- Part of a robot joint's brake. When power fails, a pin drops beside the motor shaft and stops this part, which then slips on the shaft under friction.
- Datum: the shaft's axis. The shaft is 22 mm across here and turns at up to 3,030 rpm.
- Friction rings, 22 mm inside and 31 mm outside, press on both faces with 145 N.
- The pin is 5 mm across, parallel to the shaft, at radius 31. It must catch within 120° of shaft turn.
- Room: radius 35. The pin passes the near face by 1.7 mm, so the part must be thinner than that.
- The blow grows with the part's inertia. Up to 0.1 J at full speed, reckon with 700 N at the pin.
- 12,000 a year.

Lightness comes first, because the pin has to stop whatever inertia this wheel has. It is a 31 mm hub, just as wide as the friction rings, with three slim arms 120° apart, all 1.21 mm thick. At full speed it carries about 0.09 J.

The arms reach radius 32.5, 1.5 mm past the pin's centre. They taper from 7.5 mm at the hub to 2 mm at the tip, so the stress is nearly even along them. Plain bending at 700 N gives up to about 1,150 MPa near radius 23, just under the strip's 1,200 MPa yield. That margin is thin and has to be proved by test. A 5 mm radius at each root keeps the stress from peaking there.

The 22.2 mm bore turns freely on the shaft, so only the friction rings drive it. A flat outline in hard strip is a blanking job. Tumbling takes off the burrs that would score the rings.

The model, in FreeCAD:

```python
"""Large brake wheel."""

import math
import FreeCAD as App
import Part
from FreeCAD import Vector

BRAKE_ARMS = 3
BRAKE_T = 1.21
BRAKE_ROOT_R = 5
BRAKE_OVERLAP = 1.5
BRAKE_PLAY = 0.1

bearing = ("6805", 25, 37, 7, 28.8)
catch_r = 31
brake_arm = (7.5, 2)

shaft_r = bearing[1] / 2
hub_seat_r, brake_hub_r = shaft_r - 1.5, shaft_r + 3
brake_r = catch_r + BRAKE_OVERLAP


def upright_edges(shape, r_min, r_max):
    """The edges along z whose distance from the axis is between r_min and r_max."""
    return [e for e in shape.Edges
            if e.BoundBox.ZLength > BRAKE_T / 2
            and r_min < math.hypot(e.CenterOfMass.x, e.CenterOfMass.y) < r_max]


def make_brake_wheel():
    (root_w, tip_w), root_x = brake_arm, brake_hub_r - 1
    arm = Part.Face(Part.makePolygon([
        Vector(root_x, -root_w / 2, 0),
        Vector(brake_r, -tip_w / 2, 0),
        Vector(brake_r, tip_w / 2, 0),
        Vector(root_x, root_w / 2, 0),
        Vector(root_x, -root_w / 2, 0),
    ])).extrude(Vector(0, 0, BRAKE_T))
    arms = [arm.rotated(Vector(0, 0, 0), Vector(0, 0, 1), k * 360 / BRAKE_ARMS) for k in range(BRAKE_ARMS)]

    wheel = Part.makeCylinder(brake_hub_r, BRAKE_T).multiFuse(arms).removeSplitter()
    wheel = wheel.makeFillet(0.8, upright_edges(wheel, brake_r, brake_r + 1))
    wheel = wheel.makeFillet(BRAKE_ROOT_R, upright_edges(wheel, brake_hub_r - 0.01, brake_hub_r + 0.01))
    return wheel.cut(Part.makeCylinder(hub_seat_r + BRAKE_PLAY, BRAKE_T + 2, Vector(0, 0, -1)))


result = make_brake_wheel()
Part.show(result)
```
